A gripper's fingers must be reset for parts of different widths. This piece joins one finger to its jaw. Heights are from the jaw's top face, x from the gripper's axis with the jaw shut.

- Jaw: top face 12 mm wide, from x = 4 to 28, with M4 threads 6.3 mm deep at x = 8 and 22.
- Finger: a flat bar 26 wide, 10 thick and 46 long, centred on the gripper's middle plane, with its tip at height 53. A slot 16 mm between centres runs across it, 6.5 mm from the heel, for two M4 screws.
- The finger's centre must be settable anywhere from x = 30 to 58.
- Grip is up to 150 N along x, at height 36.
- Stay above height -3, where the gripper's body ends, and within 72 mm of the axis.
- The whole gripper turns over, so keep it light. Coolant.
- 150 a year.

The finger needs a floor under its heel and a wall to be clamped against, so the piece is an L, milled from 6061-T6 flat bar in three set-ups. Aluminium keeps the turning mass low.

The floor's top is at height 7, which puts the 46 mm finger's tip at 53. The heel rests on it, so the finger cannot rotate on its screws. The wall is 7 mm thick and 13 high.

Five M4 threads at 8 mm pitch run along the wall, from x = 27.5 to 59.5. Any two neighbours fit the finger's slot with 8 mm to slide, so the settings meet end to end and no width is missed.

Two M4 screws hold the piece to the jaw, their heads sunk below the finger's heel. Grip bends the floor there with 150 N x 36 mm = 5.4 N·m. Without counting the wall, 6 x 5,400 / (9.5 x 7²) = 70 MPa, well under the alloy's yield. Past x = 40 the floor is 1 mm thicker, and it has a 6.5 mm through hole.

The part in OpenSCAD (millimetres):

```openscad
/* Left finger adapter. The jaw's top face, height 0, is at z = 153; x is from the gripper's axis, y from its middle plane. */

$fn = 96;

CLEAR = 4.5;  // clearance hole of an M4 screw
SLIDE_TOP = 153;
ARM_SCREWS = [8, 22];
ARM_SCREW_SEAT = 155.8;
ARM_SCREW_ROOM = 7.5;
ARM_IN = 3;
ARM_STEP = 40;
ARM_OUT = 64.5;
ARM_FRONT = 152;
ARM_WALL = 160;
ARM_REAR = 173;
ARM_LOW = -12;
ARM_EDGE = 1;
ARM_HOLE_X = 49;
ARM_HOLE_Y = -1;
ARM_HOLE_D = 6.5;
ARM_THREADS = [for (k = [0:4]) 27.5 + 8 * k];  // a finger's two screws take any two neighbours
ARM_THREAD_D = 4;
FINGER_T = 10;
FINGER_SLOT_Z = 166.5;
eps = 0.01;

// A box between the limits x, y and z.
module block(x, y, z) {
    translate([x[0], y[0], z[0]])
        cube([x[1] - x[0], y[1] - y[0], z[1] - z[0]]);
}

// A block with its upright edges chamfered.
module chamfered_block(x, y, z, edge) {
    hull() {
        block([x[0] + edge, x[1] - edge], y, z);
        block(x, [y[0] + edge, y[1] - edge], z);
    }
}

// An upright hole between the heights low and high.
module bored(x, y, d, low, high) {
    translate([x, y, low])
        cylinder(d = d, h = high - low);
}

difference() {
    chamfered_block([ARM_IN, ARM_OUT], [ARM_LOW, FINGER_T / 2], [ARM_FRONT, ARM_REAR], ARM_EDGE);

    // room for the finger
    block([ARM_IN - eps, ARM_OUT + eps], [-FINGER_T / 2, FINGER_T / 2 + eps], [ARM_WALL, ARM_REAR + eps]);

    // step over the jaw
    block([ARM_IN - eps, ARM_STEP], [ARM_LOW - eps, FINGER_T / 2 + eps], [ARM_FRONT - eps, SLIDE_TOP]);

    // counterbored screw holes
    for (x = ARM_SCREWS) {
        bored(x, 0, CLEAR, SLIDE_TOP - eps, ARM_WALL + eps);
        bored(x, 0, ARM_SCREW_ROOM, ARM_SCREW_SEAT, ARM_WALL + eps);
    }

    bored(ARM_HOLE_X, ARM_HOLE_Y, ARM_HOLE_D, ARM_FRONT - eps, ARM_WALL + eps);

    // finger screw threads
    for (x = ARM_THREADS)
        translate([x, ARM_LOW - eps, FINGER_SLOT_Z])
            rotate([-90, 0, 0])
                cylinder(d = ARM_THREAD_D, h = -FINGER_T / 2 - ARM_LOW + 2 * eps);
}
```
